This part locks the tilting head of a rotary evaporator to its column. Positions are (right, up) in mm from the tilt axis, seen from the front.

- A notched sector turns about the axis. Its rim has 44 mm radius, and its end horns reach 48.7 mm. The notches are 4.5 mm deep and 4.4 mm wide at the rim, and narrow by 6° on each flank. Lock it from the right, without play.
- Release: 5 mm to the right.
- Guides on the column's plate: three 5 mm shoulders, 4 mm long, at (-12, 67), (59, 67) and (59, -12).
- A tension spring of 4.5 to 7 N starts from a pin at (-20, 86).
- A hand slider is screwed on at (34, 107), above the column's cap. The cap's top is at 98, and its slot runs from 27 to 46 and is 4.4 mm deep from front to back.
- Moment to hold: 4 N·m, estimated.
- Quantity: 3,000 a year.

Tooth, guides, spring and slider all lie in or close to one plane, so the catch is a single 3 mm plate. It is laser-cut from C45 and hardened, because the tooth wedges into steel at every change of angle.

The moment gives 4,000 / 42 = 95 N across the tooth, 7.3 mm from its 4.4 mm wide root: 95 x 7.3 / (3 x 4.4² / 6) = 72 MPa.

With 6° flanks this load pushes the tooth outward by 95 x tan 6° = 10 N, more than the spring gives. Friction above 0.105 holds it, which I expect of steel on steel.

The guide slots allow 5 mm outward, which lifts the tip 1.5 mm clear of the rim. They also allow 0.5 mm inward, so the flanks stop the tooth and not the slots.

The plate runs round the sector as an angle. The tooth's load falls between the left and right guides, so they share it. A 12 mm wide tail rises through the cap to the slider, and a tab holds the spring's second pin at (20, 86).

The model, in CadQuery:

```python
"""Tilt catch."""

from math import radians, tan
import cadquery as cq


def slope(length, angle):
    return length * tan(radians(angle))


SECTOR_R = 44
STEEL_T = 3
TOOTH_W, TOOTH_ANGLE = 4.4, 6  # the catch's tooth wedges in its notch
CATCH_TRAVEL, CATCH_GUIDES, CATCH_POSTS, SLIDER_SCREW = 5, [(-12, 67), (59, 67), (59, -12)], [(-20, 86), (20, 86)], (34, 107)


def prism(points, height):
    """A plate through points: (x, y, R) rounds that corner."""
    body = cq.Workplane("XY").polyline([p[:2] for p in points]).close().extrude(height)
    for x, y, radius in (p for p in points if len(p) == 3):
        body = body.edges(cq.selectors.NearestToPointSelector((x, y, height / 2))).fillet(radius)
    return body


def tooth(depth, root):
    """The wedge that reaches so deep into the sector, from one corner of its root round to the other."""
    flank = [(root, TOOTH_W / 2, 0.8), (SECTOR_R, TOOTH_W / 2), (SECTOR_R - depth, TOOTH_W / 2 - slope(depth, TOOTH_ANGLE), 0.6)]
    return flank + [(x, -y, *r) for x, y, *r in reversed(flank)]


def catch_blank():
    root = SECTOR_R + 5.5
    catch = prism([(root, -20, 2), (65, -20, 2), (65, 76, 2), (40, 76, 2), (40, 112, 2), (28, 112, 2), (28, 92, 1),
                   (14, 92, 2), (14, 76, 2), (-25, 76, 2), (-25, 58, 2), (root, 58, 12), *tooth(3.5, root)], STEEL_T)
    slots = (
        cq.Workplane("XY")
        .pushPoints([(x - CATCH_TRAVEL / 2 + 0.25, z) for x, z in CATCH_GUIDES])
        .slot2D(CATCH_TRAVEL + 0.3 + 5.2, 5.2)
        .extrude(STEEL_T)
    )
    screw = cq.Workplane("XY").pushPoints([SLIDER_SCREW]).circle(3.2 / 2).extrude(STEEL_T)
    return catch.cut(slots).cut(screw)


reamed = cq.Workplane("XY").pushPoints([CATCH_POSTS[1]]).circle(2.98 / 2).extrude(STEEL_T)

result = catch_blank().cut(reamed)
```
